- The motor cord of a small linear drive loops round this pulley and so pulls the slider along.
- Load: two cord strands of 200 N, both toward the same side, 400 N together.
- Cord: 0.5 mm braid, to be bent here on a diameter of at least 5 mm. It enters and leaves through a mouth 1.5 mm high in the slider.
- Bearings available: 5 × 8 × 2 mm, 120 N static each.
- Housing: a bore for the 8 mm bearings, open at the slider's top face, which is the datum. The cord's centre lies 4.6 mm below it. Nothing may stand above it, and 10 mm of depth is free.
- Fitted by pressing, with an anvil under the inner rings.
- Slow turning, dry room air; 20 a year.

One bearing at each end would take 200 N, well over its 120. Two at each end share the load at 100 N apiece, so the journals are 4 mm long.

With the cord 4.6 mm down, a symmetrical spindle 9.2 mm long ends flush with the top and loads both ends alike. That leaves 1.2 mm in the middle: a 0.7 mm groove for the cord and a 0.25 mm rim on each side. The rims, 5.9 mm across, also space the inner rings apart.

The cord runs on a 5 mm root, the least allowed here. Each pair of bearings acts 2.6 mm from the cord, so the root bends with 200 × 2.6 = 520 N mm, or 42 MPa.

I turn it from 303 stainless, with 5.008 mm journals for a light press and 0.3 mm chamfers to start the rings.

The model, in FreeCAD:

```python
"""Cord pulley. z = 0 is its lower end, 9.2 mm below the slider's top face; z points up to that face."""

import FreeCAD as App
import Part
from FreeCAD import Vector

LEAD_IN = 0.3
JOURNAL_GRIP = 0.008
CORD_PULLEY_L = 9.2
PULLEY_D = 5
PULLEY_RIM_D = 5.9
PULLEY_RIM = 0.25
PULLEY_GROOVE = 0.7
PULLEY_NECK_D = 4
PULLEY_BEARING = (5, 8, 2)  # MR85 open, 120 N static; two at each end take 100 N apiece


def turned(profile):
    """A solid of revolution about z from (radius, z) corners."""
    points = [Vector(r, 0, z) for r, z in profile]
    face = Part.Face(Part.makePolygon(points + points[:1]))
    return face.revolve(Vector(0, 0, 0), Vector(0, 0, 1), 360)


def spindle(length, journal, groove):
    """A pulley between two journals; what is left above its upper rim is a neck."""
    r, rim, root, neck = (PULLEY_D + JOURNAL_GRIP) / 2, PULLEY_RIM_D / 2, PULLEY_D / 2, PULLEY_NECK_D / 2
    low, high, top = groove - PULLEY_GROOVE / 2, groove + PULLEY_GROOVE / 2, groove + PULLEY_GROOVE / 2 + PULLEY_RIM
    necked = [(neck, top), (neck, length - journal)] * (length - journal - top > PULLEY_RIM)
    return turned([(0, 0), (r - LEAD_IN, 0), (r, LEAD_IN), (r, journal), (rim, journal), (rim, low), (root, low), (root, high), (rim, high), (rim, top),
                   *necked, (r, length - journal), (r, length - LEAD_IN), (r - LEAD_IN, length), (0, length)])


CORD_PULLEY = (CORD_PULLEY_L, 2 * PULLEY_BEARING[2], CORD_PULLEY_L / 2)

result = spindle(*CORD_PULLEY)
Part.show(result)
```
